Driving a 2.7 kg robot cleaner over hard floor, carpet and 20 mm sills takes grip. Design the tread for its two drive wheels, 120,000 a year.
- Datum: the wheel's axis and the hub's middle plane.
- Hub: ABS, rim 16.2 mm wide, radius 29.5 mm, falling to 29.35 at its edges. A ridge 2 mm wide and 1 mm high runs round the middle.
- The axle lies 34 mm above the floor.
- Fixed walls stand 10.5 mm to one side of the middle plane and 9.5 mm to the other.
- Load: 11.3 N on each wheel, and up to 0.43 N m of drive torque.
- The tread must not come off or creep round the hub.

Grip and a lasting hold on the hub point to TPU moulded straight over the ABS rim, to which it bonds. The drive's 0.43 N m is 14.6 N at the rim, spread over some 3,000 mm², or 0.005 MPa. The hub's ridge locks the tread sideways.

The outside radius is 34 mm, as the axle's height asks. The tread is 17 mm wide, so 1 mm or more stays free on each side.

Two rows of 20 blocks, 1.8 mm high, bite on sill edges and carpet. The rows are offset by half a pitch: where one has a gap the other has a block, so the wheel rolls evenly. The blocks widen toward their roots. The mould parts between the rows, so each half forms one row and pulls off sideways.

CAD program (CadQuery, mm):

```python
"""Tyre. The wheel's axis is z; z = 0 is one side of the tread, so the hub's middle plane lies at z = 8.5."""

import math
import cadquery as cq

DRAFT = 0.6
TYRE_W = 17
WHEEL_R = 34
TREAD_DEPTH = 1.8
TREAD_BLOCKS = 20
HUB_R = 29.5


def polar(centre, r, angle):
    return centre[0] + r * math.cos(math.radians(angle)), centre[1] + r * math.sin(math.radians(angle))


def hub_rim():
    """The hub's outside, with the ridge that keys the tread moulded over it."""
    r, mid = HUB_R, TYRE_W / 2
    return (
        cq.Workplane("XZ")
        .polyline([
            (0, -1), (r - 0.15, -1), (r - 0.15, 0.4),
            (r, mid - 1), (r + 1, mid - 1), (r + 1, mid + 1), (r, mid + 1),
            (r - 0.15, TYRE_W - 0.4), (r - 0.15, TYRE_W + 1), (0, TYRE_W + 1),
        ])
        .close()
        .revolve(360, (0, 0), (0, 1))
    )


root, mid, pitch = WHEEL_R - TREAD_DEPTH, TYRE_W / 2, 360 / TREAD_BLOCKS


def block(a):
    return [polar((0, 0), r, a + t * pitch) for r, t in ((root, -0.29), (WHEEL_R, -0.23), (WHEEL_R, 0.23), (root, 0.29))]


def tread(offset):
    """Half the tyre's width, narrowing upwards from the middle plane by the draft."""
    points = [p for k in range(TREAD_BLOCKS) for p in block((k + offset) * pitch)]
    return cq.Workplane("XY", origin=(0, 0, mid)).polyline(points).close().extrude(mid, taper=DRAFT)


tyre = tread(0).mirror("XY", (0, 0, mid)).union(tread(0.5)).cut(hub_rim())

result = tyre
```
